Three ring frames must slide into a pipe together with the plug that closes it. A pair of these bars, one on each side, ties them to the plug and sets their spacing. Two are needed a year.

Measure from the bar's foot, which stands 30 mm deep in a socket in the plug. The socket is 8.2 mm in diameter with a 13 mm coned mouth. The frames are 40 mm long, centred at 197, 288 and 577 mm, each with an 8.2 mm hole for the bar. A 3 mm pin fixes each frame, passing through the bar toward the hull's axis.

The frames weigh 1.4, 0.7 and 0.7 kg, and may hang from the plug while it is handled. The plug's sockets must be found blind, with the bar up to 5 mm off. The bay is closed but may be damp.

An 8 mm aluminium rod fills the holes with 0.2 mm to spare. The worst moment is at the socket's mouth, with all three frames hanging: 14 N x 0.167 m + 7 N x 0.258 m + 7 N x 0.547 m = 8 N m, or 4 N m for each bar. That is 80 MPa, well inside 6061-T6. It will sag, but the pipe carries the frames once they are in.

I cut it to 597 mm, so it ends level with the last frame's far face. Both ends are pointed over 3 mm to a 2 mm tip. In a 13 mm mouth such a tip finds its way from 5.5 mm off.

The three cross holes are 3.1 mm, drilled in a jig so that the pair match. They run sideways, through the middle of the bar's height, where the hanging weight stresses it least.

CAD program (FreeCAD, mm):

```python
"""Fore stringer."""

import FreeCAD as App
import Part
from FreeCAD import Vector

SEAM_X = 700  # plain seam
FRAME_X = (-1308, -972, 75, 364, 1059, 1364)
LIFT_X = 455
NOSE_L = 18
COUPLER_SHOULDER = 60
COUPLER_L = 2 * (COUPLER_SHOULDER + NOSE_L)
FRAME_L = 40
STRINGER_D = 8
STRINGER_IN = 30
STRINGER_TIP_D = 2
STRINGER_POINT = 3
FRAME_PIN_D = 3

# where a pair stands in its plug, and the frames that it carries from there
foot = SEAM_X - COUPLER_L / 2 + STRINGER_IN
frames = (LIFT_X, *FRAME_X[3:1:-1])


def half_section(*corners):
    """The outline (radius, z) of a round piece."""
    points = [Vector(0, radius, z) for radius, z in corners]
    return Part.Face(Part.makePolygon(points + points[:1]))


def stringer_holes():
    d = FRAME_PIN_D + 0.1
    return [Part.makeCylinder(d / 2, STRINGER_D + 2, Vector(-STRINGER_D / 2 - 1, 0, abs(x - foot)), Vector(1, 0, 0))
            for x in frames]


def stringer_length():
    return abs(frames[-1] - foot) + FRAME_L / 2


r, tip, length = STRINGER_D / 2, STRINGER_TIP_D / 2, stringer_length()
section = half_section((0, 0), (tip, 0), (r, STRINGER_POINT), (r, length - STRINGER_POINT), (tip, length), (0, length))
bar = section.revolve(Vector(0, 0, 0), Vector(0, 0, 1), 360)

result = bar.cut(stringer_holes())
Part.show(result)
```
